- Front of a mains-powered laboratory instrument: holds the keypad and display and guides a memory key. Needed: 500 a year, all alike.
- Datum: x from centre, y back from the chassis front, z from the bench.
- Meets a cover 270 wide, z 10 to 118. The chassis front has 4.5 mm holes at x ±120, z 25 and 103, reached from behind.
- Keypad plane leans back 34° from vertical through (-23, -50, 57). Keypad: 137 wide, from 30 below to 69.5 above that point, 3.9 thick; three M3 screws at (-50, 14), (-22, -6), (22, -6) in its plane.
- Display behind it, 116 x 37, centred 45 up.
- Key socket: slot 18 x 4 at x 99, z 38.5, front face y -33, flange face y -30, screws 44 apart.
- Keys pressed with 4 N, memory key with 8 N.
- Must be self-extinguishing; wiped with mild cleaner.

A sloped console, a recess and a funnel in one skin call for a moulding, and 500 a year can carry one tool. Flame-retardant ABS, of a grade rated V-0 at 2 mm or thinner, meets the fire demand: the skin is 3 mm thick, and 2.4 mm in the slope under the keypad.

The mould opens front to back. Top and bottom therefore taper 5°, the sides 2.5°, and the keypad pocket's lower wall is sloped to lie along the pull although its face leans 34°. The keypad's screw holes become slots for the same reason. The recess for the keypad's film is only 0.25 mm deep, but a lower edge square to the face would still undercut the pull by 0.14 mm. That edge is therefore sloped too, 0.2 mm lower at the face than at the recess's floor. A 3 mm floor behind the pocket supports the keys and opens for the display, plug and screws.

An oval mouth about 32.5 x 12.5 mm narrows to a slot about 19 x 5 mm, so the memory key finds its socket by feel.

Four 10.5 mm bosses take M4 heat-set inserts in 5.6 mm holes. Each boss is cored on beyond its insert, so that the front sinks less. Faint rings can still show, as the boss's wall is 3.3 mm thick where it joins the 3 mm skin, and about 1.8 mm is the usual limit. The mould's front face therefore needs a texture to hide them. The model below still lacks this texture.

The model, in CadQuery:

```python
"""Bezel."""

from math import cos, radians, sin, tan
import cadquery as cq

WIDTH, FLOOR, TOP = 270, 10, 118
M3_CLEAR = 3.4
WALL, NOSE, SHOULDER, TOP_DRAFT, SIDE_DRAFT, NOTCH_DRAFT = 3, 44, 38.5, 5, 2.5, 5
CONSOLE_X, CONSOLE_Y, CONSOLE_Z, CONSOLE_TILT = -23, -50, 57, 34
NOTCH, JAW, CHIN, CHIN_BOW, CHIN_SLOPE = 68.5, 89.5, -40, 5, 24
MOUTH_X, MOUTH_Z, MOUTH, THROAT, THROAT_Y = 99, 38.5, (17.5, 7), (9.3, 2.3), -35
BOSSES, BOSS, INSERT = [(x, z) for x in (-120, 120) for z in (25, 103)], 10.5, 5.6
SOCKET_Y, SOCKET_SCREWS, KEY_SLOT = -30, 44, (18, 4)
PANEL_TOP, PANEL_BOTTOM, PANEL_BOW, PANEL_HALF = 69.5, -30, 3.5, (65, 68.5)
WINDOW_V = 45
FILM, SPACER, PCB = 0.254, 2, 1.6
STACK = FILM + SPACER + PCB
LEDGE = 2.8
LEDGE_BELOW = 2.2
PANEL_SCREWS = [(-50, 14), (-22, -6), (22, -6)]
LCD = (116, 37)


def slope(angle):
    return tan(radians(angle))


def rear(x, z, y):
    """A workplane parallel to the chassis front, with its z pointing back toward the chassis."""
    return cq.Workplane(cq.Plane((x, y, z), (1, 0, 0), (0, 1, 0)))


def cone(x, z, y, front, back, depth):
    """A cone that reaches forward from y, given its radii at the front and at the back."""
    return cq.Solid.makeCone(front, back, depth, cq.Vector(x, y - depth, z), cq.Vector(0, 1, 0))


def above(plane):
    """A block that fills the space above a plane."""
    return cq.Workplane(plane).rect(600, 600).extrude(300)


def shift(x, y, z=0):
    return cq.Location(cq.Vector(x, y, z))


def rounded(wire, radius):
    """A flat outline with all its corners rounded."""
    face = cq.Face.makeFromWires(wire)
    return face.fillet2D(radius, face.Vertices()).outerWire()


CONSOLE = cq.Location(cq.Vector(CONSOLE_X, CONSOLE_Y, CONSOLE_Z), cq.Vector(1, 0, 0), 90 - CONSOLE_TILT)
SOCKET_POSTS = [MOUTH_X + SOCKET_SCREWS / 2, MOUTH_X - SOCKET_SCREWS / 2]


def taper(middle, half, draft):
    """A block that narrows toward the front."""
    points = [(middle + s * (half + y * slope(draft)), y) for s, y in ((-1, 0), (-1, -100), (1, -100), (1, 0))]
    return cq.Workplane("XY").polyline(points).close().extrude(TOP)


def bezel_form(inset):
    """The bezel as a solid, inset from its skin."""
    middle, rise = (TOP + FLOOR) / 2, (TOP - FLOOR) / 2 - inset
    top = lambda y, side: (y, middle + side * (rise + y * slope(TOP_DRAFT)))
    face = cq.Plane(CONSOLE * shift(0, 0, -inset))
    notch = taper(CONSOLE_X, NOTCH + inset, -NOTCH_DRAFT).intersect(above(face))

    chin = (
        cq.Workplane(face)
        .moveTo(-JAW, CHIN + inset + CHIN_BOW * 1.15)
        .threePointArc((0, CHIN + inset), (JAW, CHIN + inset + CHIN_BOW * 1.15))
        .lineTo(JAW, 25)
        .lineTo(-JAW, 25)
        .close()
        .val()
    )
    pull = cq.Vector(0, 36 * cos(radians(CHIN_SLOPE)), -36 * sin(radians(CHIN_SLOPE)))
    jaw = (
        cq.Workplane(obj=cq.Solid.extrudeLinear(chin, [], pull))
        .intersect(taper(CONSOLE_X, JAW - inset, NOTCH_DRAFT))
        .intersect(above(cq.Plane((0, 0, middle - rise), (1, 0, 0), (0, slope(TOP_DRAFT), 1))))
    )

    shoulder = inset - SHOULDER - inset / 4
    return (
        cq.Workplane("YZ", origin=(-WIDTH, 0, 0))
        .moveTo(*top(shoulder, 1))
        .threePointArc((inset - NOSE, middle), top(shoulder, -1))
        .lineTo(*top(0, -1))
        .lineTo(*top(0, 1))
        .close()
        .extrude(2 * WIDTH)
        .intersect(taper(0, WIDTH / 2 - inset, SIDE_DRAFT))
        .cut(notch)
        .union(jaw)
    )


def panel(inset=0, lift=0):
    """Outline of the keypad."""
    (upper, lower), bottom = (half - inset for half in PANEL_HALF), PANEL_BOTTOM + inset + lift
    outline = (
        cq.Workplane("XY")
        .moveTo(-lower, bottom + PANEL_BOW)
        .threePointArc((0, bottom), (lower, bottom + PANEL_BOW))
        .lineTo(upper, PANEL_TOP - inset)
        .lineTo(-upper, PANEL_TOP - inset)
        .close()
        .val()
    )
    return rounded(outline, 2.5)


def console_loft(near, near_depth, far, far_depth):
    """A drafted block between two outlines under the console, sheared to lie along the mould's pull."""
    shear = (far_depth - near_depth) * slope(CONSOLE_TILT)
    return cq.Solid.makeLoft(
        [near.moved(CONSOLE * shift(0, 0, -near_depth)), far.moved(CONSOLE * shift(0, shear, -far_depth))]
    )


def is_crease(edge):
    """Whether an edge of the form is an outer one, and not on the back that meets the chassis."""
    c = edge.Center()
    aside = abs(c.x - CONSOLE_X)
    # inner corners lie along the notch's floor and where the jaw meets the front
    inner = aside < 88 and c.y > -50 and (aside > 75 or (c.y > -35 and c.z < 105))
    return c.y < -1 and not inner


def bezel_skin():
    """The solid that the mould's cavity closes round."""
    # recess for the keypad's film, its lower edge sloped so that it leaves along the pull
    film = console_loft(panel(-0.35, -0.15), 0, panel(-0.3).moved(shift(0, -0.17)), FILM)
    # mouth for the program key
    mouth = (
        rear(MOUTH_X, MOUTH_Z, -NOSE)
        .ellipse(*MOUTH)
        .workplane(offset=NOSE + THROAT_Y)
        .ellipse(*THROAT)
        .loft()
    )
    # the funnel runs into a slot 1 larger than the socket's
    key_slot = (
        rear(MOUTH_X, MOUTH_Z, THROAT_Y - 5)
        .rect(KEY_SLOT[0] + 1.6, KEY_SLOT[1] + 1.6)
        .extrude(7, taper=3)
    )
    return (
        bezel_form(0)
        .edges()
        .filter(is_crease)
        .fillet(1)
        .cut(film)
        .cut(console_loft(panel(LEDGE - 0.6), FILM, panel(LEDGE - 0.3, LEDGE_BELOW).moved(shift(0, -2.4)), STACK))
        .cut(mouth)
        .cut(key_slot)
    )


reach, high = LCD[0] / 2 + 1.3, WINDOW_V + LCD[1] / 2
# for the display and the key board's plug
opening = rounded(
    cq.Workplane("XY")
    .polyline([(-reach, high + 2), (-reach, high - 41), (20, high - 41), (20, 4), (reach, 4), (reach, high + 2)])
    .close()
    .val(),
    1.5,
)
wider = opening.offset2D(0.3, "arc")[0]
slots = [
    cq.Workplane("XY").slot2D(5.6 + draft, M3_CLEAR + draft, 90).val().moved(shift(0, -1))
    for draft in (0, 0.2)
]

room = bezel_form(WALL).cut(
    console_loft(panel(-0.3).moved(shift(0, -0.6)), WALL - 0.5, panel().moved(shift(0, -0.6)), STACK + WALL)
)
room = room.cut(
    rear(MOUTH_X, MOUTH_Z, -NOSE)
    .ellipse(MOUTH[0] + 3.5, MOUTH[1] + 3.5)
    .workplane(offset=NOSE + THROAT_Y + 1)
    .ellipse(THROAT[0] + 3.5, THROAT[1] + 3.5)
    .loft()
)
growth = NOSE * slope(0.5)
for x, z in BOSSES:
    rib = (
        cq.Workplane("XZ", origin=(x * 1.07, 0, z))
        .rect(11, 1.4)
        .workplane(offset=NOSE)
        .rect(11 + 2 * growth, 1.4 + 2 * growth)
        .loft()
    )
    room = room.cut(cone(x, z, 0, BOSS / 2 + growth, BOSS / 2, NOSE)).cut(rib)
for x in SOCKET_POSTS:
    room = room.cut(cone(x, MOUTH_Z, SOCKET_Y, 3.4, 3.2, NOSE + SOCKET_Y))

bezel = bezel_skin().cut(room).cut(console_loft(opening, STACK, wider, STACK + WALL + 0.5))
for p in PANEL_SCREWS:  # slots, so that they leave along the pull
    bezel = bezel.cut(
        console_loft(slots[0].moved(shift(*p)), STACK, slots[1].moved(shift(*p)), STACK + WALL + 0.5)
    )
for x in SOCKET_POSTS:
    bezel = bezel.cut(rear(x, MOUTH_Z, SOCKET_Y).circle(1.15).extrude(-8.5))
for x, z in BOSSES:
    bezel = bezel.cut(cone(x, z, 0, INSERT / 2 - 0.05, INSERT / 2 + 0.03, 9))  # for an M4 heat-set insert
    bezel = bezel.cut(cone(x, z, 0, 2.25, 2.7, SHOULDER - 0.5))  # cored, so that the front sinks less

result = bezel
```
